In a prosthetic shank, a sprung tube slides and twists. This part supports the coil spring's lower end and passes its load to the fixed housing. Heights are from the face under the spring.

- Spring: 30 mm outside, 18.8 mm inside. A 4 × 8 mm pin, 11.6 mm off axis and 2.5 mm proud, drives it.
- Housing: four notches 4.08 mm wide, roofs at −16.5, mouths at −25; bore 34.6 mm, outside 38.6 mm. The cap's floor at −30.5 pushes the part up against the roofs.
- The tube, bore 31.4 mm, moves round it and is slotted at the notches.
- Four soft stops with 4 × 8.5 mm windows sit 13.9 mm off axis, centred at −20.75.
- A 13.7 mm bumper is gripped with its foot at +13.
- A screw with 6 mm shoulder and 10 mm padded head bears upward at +10, and drops 10 mm.
- Load 2,750 N, from spring and bumper together at the end of the stroke, and 6 N m. 200 a year.

The part has to reach from the spring to the cap inside a moving tube, so it is a hollow column with arms that pass through the tube's slots. I turn it from 7075 bar and mill the four vanes out of a disc.

The vanes are 4 mm wide and 8.5 mm high, to fill the notches and take the stops. The column stands on the cap's floor. At 18.5 mm outside and 16 mm inside it has 68 mm² of section, so 2,750 N gives about 40 MPa.

The spring's flange is 30.4 mm across and clears the tube by 0.5 mm a side. It is 5.5 mm thick, which is the length of pin left to press in. An 18.8 mm spigot centres the dead coil, and tapers at its top so that the coil goes on easily.

The post above holds the bumper in a 13.5 mm pocket, 4 mm deep. Below that, a 3 mm floor with a 6.6 mm hole stops the screw's pad, and an 11 mm bore lets its head drop.

The part in FreeCAD (millimetres):

```python
"""Lower spring seat."""

import math
import FreeCAD as App
import Part
from FreeCAD import Vector

HOUSING_D = 42
THREAD_DEPTH = 0.7
CAP_THREAD = 40
SPIGOT_BOTTOM = 177
SPIGOT_D = CAP_THREAD - 2 * THREAD_DEPTH
CAP_FLOOR_Z = 171.5
STROKE = 10
TUBE_TOP = 270
TUBE_END_T = 6
VANES = 4
VANE_W = 4
VANE_TOP = 185.5
SPRING_OD = 30
SPRING_WIRE = 5.6
SPRING_L = 62
DRIVE_PIN_HOLE_D = 3.98
LOWER_PIN_Y = 11.6
SEAT_D, SEAT_T, SEAT_GRIP, VANE_HUB_D, COLUMN_D, COLUMN_BORE, POST_D, POST_BORE = 30.4, 5.5, 6.5, 20, 18.5, 16, 16.5, 11
NOSE_L = 25
REBOUND_L = 30
REBOUND_PAD_T = 3
BUMPER_D, BUMPER_BORE, BUMPER_L, BUMPER_SUNK, BUMPER_CRUSH = 13.5, 6.6, 18, 4, 4
SPRING_TOP = TUBE_TOP - TUBE_END_T
SPRING_Z, SPRING_ID = SPRING_TOP - SPRING_L, SPRING_OD - 2 * SPRING_WIRE
SPIGOT_GRIP_D = SPRING_ID  # each dead coil is sprung over its spigot
NOSE_Z = SPRING_TOP - NOSE_L
BUMPER_TOP = NOSE_Z - STROKE + BUMPER_CRUSH

POST_TOP = BUMPER_TOP - BUMPER_L + BUMPER_SUNK
REBOUND_Z = NOSE_Z - REBOUND_L + REBOUND_PAD_T


def lower_seat_section():
    """Up from the cap's floor: the disc that becomes the vanes, the column, the spring's seat, and the post that holds the bumper."""
    column, grip, under = COLUMN_D / 2, SPIGOT_GRIP_D / 2, SPRING_Z - SEAT_T
    outside = [(column - 0.3, CAP_FLOOR_Z), (column, CAP_FLOOR_Z + 0.3), (column, SPIGOT_BOTTOM), (SPIGOT_D / 2, SPIGOT_BOTTOM), (SPIGOT_D / 2, VANE_TOP), (column, VANE_TOP), (column, under),
               (SEAT_D / 2, under), (SEAT_D / 2, SPRING_Z - 0.3), (SEAT_D / 2 - 0.3, SPRING_Z),
               (grip, SPRING_Z), (grip, SPRING_Z + SEAT_GRIP - 2), (POST_D / 2, SPRING_Z + SEAT_GRIP), (POST_D / 2, POST_TOP - 0.3), (POST_D / 2 - 0.3, POST_TOP)]
    inside = [(BUMPER_D / 2, POST_TOP), (BUMPER_D / 2, POST_TOP - BUMPER_SUNK), (BUMPER_BORE / 2, POST_TOP - BUMPER_SUNK), (BUMPER_BORE / 2, REBOUND_Z), (POST_BORE / 2, REBOUND_Z), (POST_BORE / 2, under),
              (COLUMN_BORE / 2, under), (COLUMN_BORE / 2, CAP_FLOOR_Z)]
    points = [Vector(r, 0, z - SPRING_Z) for r, z in outside + inside]
    return Part.Face(Part.makePolygon(points + points[:1]))


def between_vanes():
    """One of the corners that are milled out of the disc."""
    half, far = VANE_W / 2, HOUSING_D / 2 + VANE_W
    hub, fillet = VANE_HUB_D / 2, 2.1
    # the fillet touches the vane's side and the hub
    centre = Vector(math.sqrt((hub + fillet) ** 2 - (half + fillet) ** 2), half + fillet, 0)
    on_vane = Vector(centre.x, half, 0)
    on_hub = centre * (hub / (hub + fillet))
    middle = centre + (on_vane + on_hub - centre * 2).normalize() * fillet
    on_vane_2, middle_2, on_hub_2 = [Vector(p.y, p.x, 0) for p in (on_vane, middle, on_hub)]
    hub_middle = Vector(hub * math.sqrt(0.5), hub * math.sqrt(0.5), 0)

    sides = Part.makePolygon([on_vane, Vector(far, half, 0), Vector(far, far, 0), Vector(half, far, 0), on_vane_2])
    arcs = [Part.Arc(on_vane_2, middle_2, on_hub_2).toShape(),
            Part.Arc(on_hub_2, hub_middle, on_hub).toShape(),
            Part.Arc(on_hub, middle, on_vane).toShape()]
    return Part.Face(Part.Wire(sides.Edges + arcs))


seat = lower_seat_section().revolve(Vector(0, 0, 0), Vector(0, 0, 1), 360)

corner = between_vanes().extrude(Vector(0, 0, VANE_TOP - SPIGOT_BOTTOM))
corner.translate(Vector(0, 0, SPIGOT_BOTTOM - SPRING_Z))
for i in range(VANES):
    seat = seat.cut(corner.rotated(Vector(0, 0, 0), Vector(0, 0, 1), i * 360 / VANES))

seat = seat.cut(Part.makeCylinder(DRIVE_PIN_HOLE_D / 2, SEAT_T, Vector(0, LOWER_PIN_Y, -SEAT_T)))

result = seat.removeSplitter()
Part.show(result)
```
